Five times a year we need a lid for the open end of a robot forearm's block, which also carries the circuit board inside. The block's end face is 41.5 x 54 mm with two corners rounded to 4 mm; its opening is 34 x 48 mm with corners of 8.5 mm radius, starting 4.5 mm from the square-cornered edge. M2 threads lie 4 and 37.5 mm from that edge, 23 mm to each side of the middle. The board measures 44 x 30 x 1.6 mm with 4 mm corners and four 2.2 mm holes, 37 x 23 mm apart; its soldered underside faces the lid and must not touch metal. A sterile drape slides over the outside.

Mounting the board on the lid lets both come out together, so the lid is a plate with posts. I mill it from 6061-T6, 3 mm thick, to the block's outline.

Four 5 mm posts hold the board 3 mm off the metal. Its M2 threads are 4.7 mm deep, which is more than the post's height, so they go 1.7 mm into the plate and leave 1.3 mm of skin. The outside stays closed.

The posts are centred on the opening. The board then has 2 mm of room along each side and about 1 mm at the rounded corners. Four countersunk M2 screws hold the lid, so no head stands out under the drape. Sharp outside edges could tear the drape, so the plate's are rounded to 0.5 mm all round, with the two short ones at the square corners. That leaves 1.2 mm of flat beside the countersinks. The block's own two square edges need the same 0.5 mm, or they would stand out by 0.2 mm at the lid's corners; I ask the block's designer for that.

The model, in FreeCAD:

```python
"""End lid. x = 0 lies 0.5 mm outside the square-cornered edge, and z = 0 in the middle; the plate's inside is at y = 22 and its outside at y = 25."""

import FreeCAD as App
import Part
from FreeCAD import Vector

GAP = 0.5  # between two links
CLEAR = {2: 2.4, 2.5: 2.9, 3: 3.4, 4: 4.5, 5: 5.5, 6: 6.6, 8: 9}  # ISO 273 medium
BOARD_HOLES = (37, 23)
BOARD_STAND = 3
BOARD_THREAD = 4.7
CRANK_HALF, BLOCK_FRONT, BLOCK_END, BLOCK_EDGE, END_LID_T = 27, 42, 22, 4, 3
BLOCK_REAR_WALL = 5
END_SCREWS = ((4.5, 23), (38, 23))
LID_ROUNDING = 0.5  # of the outside edges, which the drape slides over


def mirrored_u(points):
    return [(side * u, v) for u, v in points for side in (1, -1)]


def mirrored_v(points):
    return [(u, side * v) for u, v in points for side in (1, -1)]


def countersunk_holes(body, size, points, face, end):
    mouth = 2.24 * size + 0.1
    depth = (mouth - CLEAR[size]) / 2
    inward = Vector(0, -1, 0)
    tools = []
    for x, z in points:
        sink = Part.makeCone(mouth / 2, CLEAR[size] / 2, depth, Vector(x, face, z), inward)
        shank = Part.makeCylinder(CLEAR[size] / 2, face - depth - end, Vector(x, face - depth, z), inward)
        tools.append(sink.fuse(shank))
    return body.cut(tools)


BOARD_SCREWS = mirrored_u(mirrored_v([(BOARD_HOLES[0] / 2, BOARD_HOLES[1] / 2)]))


def board_posts(body, plane):
    """Four tapped posts under a drive board; the plane is the board's underside."""
    posts, threads = [], []
    for u, v in BOARD_SCREWS:
        post = Part.makeCylinder(2.5, BOARD_STAND, Vector(u, v, -BOARD_STAND))
        thread = Part.makeCylinder(1, BOARD_THREAD, Vector(u, v, -BOARD_THREAD))
        posts.append(post.transformed(plane.toMatrix()))
        threads.append(thread.transformed(plane.toMatrix()))
    return body.fuse(posts).removeSplitter().cut(threads)


BLOCK_MIDDLE = (BLOCK_REAR_WALL + BLOCK_FRONT - 3) / 2
FOREARM_BOARD = App.Placement(
    Vector(BLOCK_MIDDLE, BLOCK_END - BOARD_STAND, 0),
    App.Rotation(Vector(0, 0, 1), Vector(-1, 0, 0), Vector(0, -1, 0), "ZXY"),
)

outside = BLOCK_END + END_LID_T
middle = BLOCK_END + END_LID_T / 2


def upright_edges(shape, x):
    return [e for e in shape.Edges
            if abs(e.CenterOfMass.y - middle) < 0.01 and abs(e.CenterOfMass.x - x) < 0.01]


lid = Part.makeBox(BLOCK_FRONT - GAP, END_LID_T, 2 * CRANK_HALF, Vector(GAP, BLOCK_END, -CRANK_HALF))
lid = lid.makeFillet(BLOCK_EDGE, upright_edges(lid, BLOCK_FRONT))
rim = [e for e in lid.Edges if abs(e.CenterOfMass.y - outside) < 0.01]
corners = upright_edges(lid, GAP)
lid = lid.makeFillet(LID_ROUNDING, rim + corners)
lid = board_posts(lid, FOREARM_BOARD)
lid = countersunk_holes(lid, 2, mirrored_v(END_SCREWS), outside, BLOCK_END)

result = lid.removeSplitter()
Part.show(result)
```
